- Carries the glass code disc and a ring magnet of an optical encoder on the rear end of a motor shaft.
- Datum: the shaft's shoulder, 13 across; z points forward, so the hub lies at negative z.
- Shaft pilot: 8.98 diameter, 6.5 long, with an M4 thread in its end for one screw, tightened to 2.5 N m.
- Code disc: bore 12, outside 32, 1 thick, with its read face at z = -9.6. It is centred to 0.003 on the turning shaft, then glued.
- Ring magnet: bore 12, outside 16, 1.2 thick, glued behind the disc. Its field is read from behind.
- The hub passes through a fixed hole of 14 between z = 2 and z = -2. A circuit board with a hole of 10 begins at z = -12.
- Up to 6,500 rpm and about 104 °C.
- 20,000 a year.

The disc's wobble goes straight into the angle reading, so bore, seating face, disc seat and disc pilot are all turned in one chucking. Stainless 303 cuts well and doesn't rust near the optics. Being austenitic, it doesn't short the ring magnet's field as plain steel would.

The bore is 9, with 0.02 of play on the pilot, and 7 deep, half a millimetre more than the pilot is long. The screw therefore clamps the front face against the shoulder, which fixes the height of the disc. A 4 mm end wall with a 4.5 hole takes the screw.

Outside, the hub is 12, which leaves 1 all round in the fixed hole. A flange of 18 x 1.5 backs the disc at z = -8.6. Behind it the pilot is 11.9, and the 0.1 of play lets the disc be nudged true. The hub ends at -11, 1 short of the board.

The part in CadQuery (millimetres):

```python
"""Encoder hub. Origin on the face that its screw clamps against the shaft's shoulder: 2.5 N m put 110 MPa on it, and don't move the disc."""

import cadquery as cq

HUB_BORE = 9
HUB_BORE_L = 7
HUB_D, HUB_L, HUB_FLANGE_D, HUB_FLANGE_T = 12, 11, 18, 1.5
CODE_DISC = (12, 32, 1)
DISC_PLAY = 0.1
READ_GAP = 1.5
SENSOR_H = 0.9
ENCODER_H = 12
CLEARANCE = {2: 2.2, 3: 3.4, 4: 4.5}
Z_ENCODER = -89
Z_ENCODER_BOARD = Z_ENCODER - ENCODER_H
Z_CODE_DISC = Z_ENCODER_BOARD + SENSOR_H + READ_GAP
Z_HUB = Z_ENCODER


def half_section(points):
    """The face that a round piece or a turned cut is revolved from; points are (radius, z)."""
    return cq.Workplane("XZ").polyline(points).close()


HUB_DISC_FACE = Z_CODE_DISC + CODE_DISC[2] - Z_HUB
DISC_PILOT = (CODE_DISC[0] - DISC_PLAY) / 2
HUB_OUTSIDE = [
    (HUB_D / 2 - 0.2, 0), (HUB_D / 2, -0.2), (HUB_D / 2, HUB_DISC_FACE + HUB_FLANGE_T), (HUB_FLANGE_D / 2, HUB_DISC_FACE + HUB_FLANGE_T),
    (HUB_FLANGE_D / 2, HUB_DISC_FACE), (DISC_PILOT, HUB_DISC_FACE), (DISC_PILOT, 0.3 - HUB_L), (DISC_PILOT - 0.3, -HUB_L)]
HUB_INSIDE = [(HUB_BORE / 2 + 0.3, 0), (HUB_BORE / 2, -0.3), (HUB_BORE / 2, -HUB_BORE_L), (CLEARANCE[4] / 2, -HUB_BORE_L), (CLEARANCE[4] / 2, -HUB_L)]

hub = half_section([*HUB_OUTSIDE, *HUB_INSIDE[::-1]]).revolve(360, (0, 0, 0), (0, 1, 0))

result = hub
```
